A short blade for fine cutting folds into a pocket tool's handle, turning about 180° on a 4.85 mm journal without a lock. Taking x to the open tip, y away from the channel's floor and z from its mid-plane, a 1.2 mm spring tongue runs from (-20.5, -6) to x = 2.96 and presses toward the pivot; a 0.2 mm shim lies above the blade at z = 3.8 and a 1 mm ring below it at z = 2.2. When shut it lies under a rim 8.5 mm above the pivot, beside a folded plier nose whose flank is at z = 2.16 where x = -45 and falls to 0.8 at x = -26, and a thumbnail can reach it only from the open side. The load is 200 N halfway along the edge, the surroundings are wet, and the yearly need is 200,000.

The shim and ring leave 1.6 mm, so the blade is blanked from 420 strip of that thickness and hardened to 53 HRC. Left flat, its lower face would pass the plier nose with less than 0.1 mm to spare near the tip. It is therefore ground from below at 16°, over about 4.5 mm, with the edge 0.5 mm above mid-thickness; a narrow 20° bevel hones it from above.

The blade reaches 45 mm and has about 28 mm of edge. Since the wall hides its face, a nail nick would be useless. An undercut hook 22 mm out ends just below the rim instead.

A heel of R5.9 between two seats lets the tongue snap it open and shut. A step at 3 mm meets the tongue's end: 200 N at 32 mm gives 6,400 / 6.0, about 1,070 N. A kick at 14.8 mm keeps the shut edge off the tongue.

CAD program (FreeCAD, mm):

```python
"""Small knife, open: x from the pivot to the tip, the spine on -y, z = 0 at mid-thickness, 3 mm above the channel's mid-plane."""

from math import cos, radians, sin, sqrt, tan

import FreeCAD as App
import Part
from FreeCAD import Vector

FLOOR_Y = -7
REAR_PIN = (88, -1)
REAR_ROOT = 67.5
REAR_RIVET = (5, 4)
CAM_R, STEP_X, SPINE, BASE_HOLLOW = 5.9, 3, -6.9, 0.15  # base
STEP_ROOT, STEP_R = 4.6, 0.5  # the step's round root lies above the tongue's end
OPEN_ARM, SHUT_ARM = 2.1, 2.6  # the heel's corners on the tongue; the open one lifts it off the shut neighbours and takes all its force
SWING = {"Large knife": (0, 180), "Small knife": (0, 180.5), "Medium driver": (-4, 181.5), "Wide driver": (0, 187),
         "Scaler": (0, 178.5), "Small driver": (0, 182), "Cross driver": (-4, 181.5), "Can opener": (0, 182)}
KICKS = {"Large knife": (13.3, 1), "Small knife": (14.8, 0.8), "Medium driver": (8.7, 1), "Wide driver": (10.5, 1),
         "Scaler": (16, 0.8), "Small driver": (14, 0.8), "Cross driver": (9, 1), "Can opener": (11, 1)}
THIN_T = 1.6
EDGE_ANGLE = 20
SMALL_EDGE = [(18.4, 1.2), (40.4, -0.2, 11), (45.1, -4.7)]
SMALL_KNIFE = [(16.2, 1.3, 1.5), *SMALL_EDGE[1:], (44.7, -5.2), (20.9, -6.4, 0.4), (22, -8.5, 0.3)]
SMALL_GRIND, SMALL_EDGE_Z = 16, 0.5  # ground from below
OPEN_CORNER, SHUT_CORNER = (-OPEN_ARM, -sqrt(CAM_R**2 - OPEN_ARM**2)), (SHUT_ARM, -sqrt(CAM_R**2 - SHUT_ARM**2))
PIN_HEIGHT, REAR_L = REAR_PIN[1] - FLOOR_Y, REAR_PIN[0] - REAR_ROOT


def turned(corner, angle):
    x, y, *r = corner
    c, s = cos(radians(angle)), sin(radians(angle))
    return (x * c - y * s, x * s + y * c, *r)


def edge_line(corners):
    """A cutting edge with one round corner, run on 1 mm past its last point."""
    start, corner, last = [Vector(c[0], c[1], 0) for c in corners]
    before, after = (corner - start).normalize(), (last - corner).normalize()
    radius, half = corners[1][2], before.getAngle(after) / 2
    setback = radius * tan(half)
    arc_start, arc_end, end = corner - before * setback, corner + after * setback, last + after
    arc_mid = corner + (after - before).normalize() * (radius / cos(half) - radius)
    return Part.Wire([
        Part.LineSegment(start, arc_start).toShape(),
        Part.Arc(arc_start, arc_mid, arc_end).toShape(),
        Part.LineSegment(arc_end, end).toShape(),
    ])


def bevel(corners, z, angle, top):
    """What the wheel takes off along an edge that has the metal on its right: from height z to the face at top."""
    start = Vector(corners[0][0], corners[0][1], 0)
    along = (Vector(corners[1][0], corners[1][1], 0) - start).normalize()
    across = Vector(along.y, -along.x, 0)
    side = 1 if top > z else -1
    slope, out = side * tan(radians(angle)), top + side * 0.05
    section = [(-0.5, z - 0.5 * slope), ((out - z) / slope, out), (-0.5, out)]
    points = [start + across * u + Vector(0, 0, v) for u, v in section]
    profile = Part.makePolygon(points + points[:1])
    return edge_line(corners).makePipeShell([profile], True, False)


def on_tongue(x, hollow=0):
    """A point on the rear tongue as the shut implements hold it, from the pivot in the handle's axes."""
    return x, hollow - PIN_HEIGHT + (PIN_HEIGHT + SHUT_CORNER[1]) * (REAR_L + x) / (REAR_L + SHUT_ARM)


def implement(name, corners, thickness):
    """An implement on its base: a round heel between the shut seat with its kick and the open seat with its step."""
    (opened, shut), (kick, kick_r) = SWING[name], KICKS[name]
    shut_seat = [turned(c, -shut) for c in (SHUT_CORNER, on_tongue(-STEP_X, BASE_HOLLOW), (*on_tongue(-kick), kick_r))]
    open_seat = [turned(c, -opened) for c in ((STEP_X, SPINE, 0.3), (STEP_X, -STEP_ROOT, STEP_R), OPEN_CORNER)]
    outline = [*shut_seat, *corners, *open_seat]
    bottom = -thickness / 2
    points = [Vector(c[0], c[1], bottom) for c in outline]
    heel = Part.Arc(points[-1], Vector(-CAM_R, 0, bottom), points[0]).toShape()
    sides = [Part.LineSegment(a, b).toShape() for a, b in zip(points, points[1:])]
    part = Part.Face(Part.Wire([heel, *sides])).extrude(Vector(0, 0, thickness))
    for x, y, r in (c for c in outline if len(c) == 3):
        corner = Vector(x, y, 0)
        edge = min(part.Edges, key=lambda e: e.CenterOfMass.distanceToPoint(corner))
        part = part.makeFillet(r, [edge])
    return part.cut(Part.makeCylinder(REAR_RIVET[0] / 2, thickness, Vector(0, 0, bottom)))


knife = (
    implement("Small knife", SMALL_KNIFE, THIN_T)
    .cut(bevel(SMALL_EDGE, SMALL_EDGE_Z - 0.02, SMALL_GRIND, -THIN_T / 2))
    .cut(bevel(SMALL_EDGE, SMALL_EDGE_Z + 0.02, EDGE_ANGLE, THIN_T / 2))
)

result = knife
Part.show(result)
```
